Wires pass through the middle of a hollow robot joint. This tube shields them from the motor shaft and carries the output's encoder ring. Heights are from the stop in the output hub.

- Output hub: bore 18.77 mm from 0 to 14 mm. It holds the tube and turns it. The stop has a 17 mm hole.
- Motor shaft: bore 21 mm, up to 95.8 mm, turning at up to 3,000 rpm. A plain bush in its end has an 18.95 mm bore and may carry no load.
- Encoder carrier: bore 18.84 mm, slid on from the free end over 100.1 to 106.1 mm, locked by a set screw at 104.
- A fixed funnel, 15.8 mm wide, dips into the mouth down to 102.8 mm; its rim lies at 106.8.

A 4.4 mm wire bundle twists inside. There is gear grease around the tube. Yearly need: 150.

The tube has to be thin, straight and true, since the encoder ring runs on one end and the shaft spins 1.1 mm away. I start from drawn 304 tube, 19.05 mm with a 1.2 mm wall, which needs only sawing, smoothing at the ends and grinding outside.

Ground to 18.8 mm it is a 0.03 mm press fit in the hub over 13 mm, has 0.15 mm of play in the shaft's bush, and lets the carrier slide on. The bore stays as drawn, 16.65 mm, so the funnel clears it by about 0.4 mm all round and the wires have ample room.

It is 105.6 mm long. That puts the set screw on solid tube and leaves 1.2 mm under the funnel's rim. The first millimetre tapers from 18.4 mm as a lead-in for the press. The smoothed end in the hub matters because the wires can move against it.

The model, in CadQuery:

```python
"""Large cable tube. It stands on the output hub's stop at z = -59, so a height over the stop is z + 59; the free end is up."""

import cadquery as cq

EDGE = 0.5
face = 70
ring = 7
roller = (60, 90, 13)
hub_rim = 3
pilot = 3
gear_width = 10
cup = 22
web = 6.5
tube = 18.8
tube_stock = (19.05, 1.2)
stack = 18
winding = 5.5
plate = 5
TUBE_STOP = 1
ENCODER_RING = 2
RING_GAP = 1.5  # from a ring's face to the board: the soldered chip's 1, and 0.5 of air
CARRIER_TUBE = 4
POST = 11
BOARD = 1.6

z_face = -face
z_roller = z_face + ring
z_shoulder = z_roller + roller[2]
z_hub = z_roller + pilot
z_cup = z_shoulder + hub_rim
z_gear = z_cup + cup
z_web = z_gear + gear_width
z_stack = z_web + web + EDGE + winding
z_plate = z_stack + stack + winding + EDGE
z_top = z_plate + plate
z_board = z_top + POST
z_output_ring = z_board + BOARD + RING_GAP
z_carrier = z_output_ring + ENCODER_RING
z_tube = z_carrier + CARRIER_TUBE
tube_bore = tube_stock[0] - 2 * tube_stock[1]

# Its ground outside, with a lead-in for the hub.
cable_tube_profile = [
    ((tube - 0.4) / 2, z_hub + TUBE_STOP),
    (tube / 2, z_hub + TUBE_STOP + 1),
    (tube / 2, z_tube),
]

result = (
    cq.Workplane("XZ")
    .polyline([(tube_bore / 2, z_hub + TUBE_STOP), *cable_tube_profile, (tube_bore / 2, z_tube)])
    .close()
    .revolve(360, (0, 0), (0, 1))
)
```
